A piece is needed between the elbow housing of a robot arm and the reducer that rolls its forearm. Taking the roll axis and the housing's front face as datum, the housing is 130 mm high and 109 wide with rounded corners, and has M5 threads at (±44, ±44) and two 4 mm dowels at (34, 52) and (-48, -32); the reducer has a 64 mm body that passes through, and an 84 mm flange that must sit 10 mm ahead, with twelve M3 on a 74 mm circle. The forearm turns 11 mm ahead of the datum, a 4 mm gauge key must find the zero position at the bottom of the rim, the elbow's cheeks stand 112 mm apart, and the joint sees 43 N·m of roll and 95 N·m of bending, on 300 arms a year.

The reducer's flange sets the thickness at 10 mm. That is enough for M3 threads through the plate, so no nuts are needed behind it. It is milled from 6061-T6 plate to the housing's outline, then turned over and faced.

The forearm passes only 1 mm above the plate, so the M5 heads must be sunk. Their 10 mm counterbores have floors at 4.5 mm, and a 5 mm high head ends 0.5 mm below the face. In bending each pair of screws shares 95 / 0.088 = 1080 N, or 540 N a screw.

One dowel fits a reamed hole. The other fits a slot that is 1 mm longer than wide and points at the hole, so it only clocks the plate and the dowels' distance may vary.

The sides are cut to 109 mm, which leaves 1.5 mm to each cheek. A 4 mm notch in the lower rim takes the gauge key.

CAD program (CadQuery, mm):

```python
"""Roll plate, laid on its back: z = 0 is the housing's front face, z points ahead along the roll axis, and y is up in the arm.
NECK_END and J4_SEAT are counted along that axis from a point 100 behind the face."""

import math
import cadquery as cq

NECK_END = 100
ELBOW_R, ELBOW_HALF = 68, 54.5
NECK_ROW = (65, 56, 50, 51)


def cushion(high, wide, corner_y, corner_z):
    """A section of elbow or forearm: four crowned sides and four tight corners."""
    spot = cq.Vector
    legs = []
    for sy, sz in ((1, 1), (-1, 1), (-1, -1), (1, -1)):
        corner = spot(sy * corner_y, sz * corner_z)
        ends = [spot(sy * wide, sz * 0.45 * corner_z), spot(sy * 0.45 * corner_y, sz * high)][::sy * sz]
        legs.append((corner + (ends[0] - corner) * 0.25, corner, corner + (ends[1] - corner) * 0.25))
    crowns = [spot(0, high), spot(-wide, 0), spot(0, -high), spot(wide, 0)]
    section = cq.Workplane("XY")
    for leg, crown, following in zip(legs, crowns, legs[1:] + legs[:1]):
        middle = crown * 2 - (leg[2] + following[0]) * 0.5
        section = section.bezier(list(leg)).bezier([leg[2], middle, following[0]])
    return section.wire()


CLEARANCE = {3: 3.4, 4: 4.5, 5: 5.5, 6: 6.6, 8: 9}
COUNTERBORE = {3: 6.5, 4: 8, 5: 10, 6: 11, 8: 14}
LEAD_IN = 0.4
DOWEL_D = 4
DOWEL_TRAVEL = 1  # a dowel's slot is so much longer than wide
ZERO_D = 4  # the pin and the key that find the zero of each axis

R4_PCD, R4_SCREW, R4_BODY = 74, 3, 64

J4_SEAT = 110
ROLL_SCREWS, ROLL_DOWELS = [(y, z) for y in (-44, 44) for z in (-44, 44)], [(34, 52), (-48, -32)]
ROLL_T, ROLL_HEAD = J4_SEAT - NECK_END, 4.5

# The section of the elbow; its sides are milled to the same width, as both pass between the cheeks.
plate = cushion(*NECK_ROW).extrude(ROLL_T).intersect(
    cq.Workplane("XY").rect(2 * ELBOW_HALF, 2 * ELBOW_R).extrude(ROLL_T)
)

# reducer bore, with a lead-in
plate = (
    plate.faces(">Z").workplane(origin=(0, 0, 0)).hole(R4_BODY)
    .faces(">Z").edges("%CIRCLE").chamfer(LEAD_IN)
)

# reducer screws
plate = (
    plate.faces(">Z").workplane(origin=(0, 0, 0))
    .polarArray(R4_PCD / 2, 0, 360, 12).hole(R4_SCREW)
)

# screws and their heads
plate = (
    plate.faces(">Z").workplane(origin=(0, 0, 0))
    .pushPoints(ROLL_SCREWS).cboreHole(CLEARANCE[5], COUNTERBORE[5], ROLL_T - ROLL_HEAD)
)

# A reamed hole that locates the piece, and a slot that points at it and clocks the piece.
(hole_y, hole_z), (slot_y, slot_z) = ROLL_DOWELS
slot_angle = math.degrees(math.atan2(slot_z - hole_z, slot_y - hole_y))
plate = (
    plate.faces(">Z").workplane(origin=(0, 0, 0))
    .pushPoints(ROLL_DOWELS[:1]).hole(DOWEL_D)
    .faces(">Z").workplane(origin=(0, 0, 0))
    .pushPoints(ROLL_DOWELS[1:]).slot2D(DOWEL_D + DOWEL_TRAVEL, DOWEL_D, slot_angle).cutThruAll()
)

# zero notch: at the zero of the axis a gauge key drops into it and its pair
plate = (
    plate.faces(">Z").workplane(origin=(0, 0, 0))
    .pushPoints([(0, -NECK_ROW[0] - 1)]).slot2D(4 + ZERO_D, ZERO_D, 90).cutBlind(-5)
)

result = plate
```
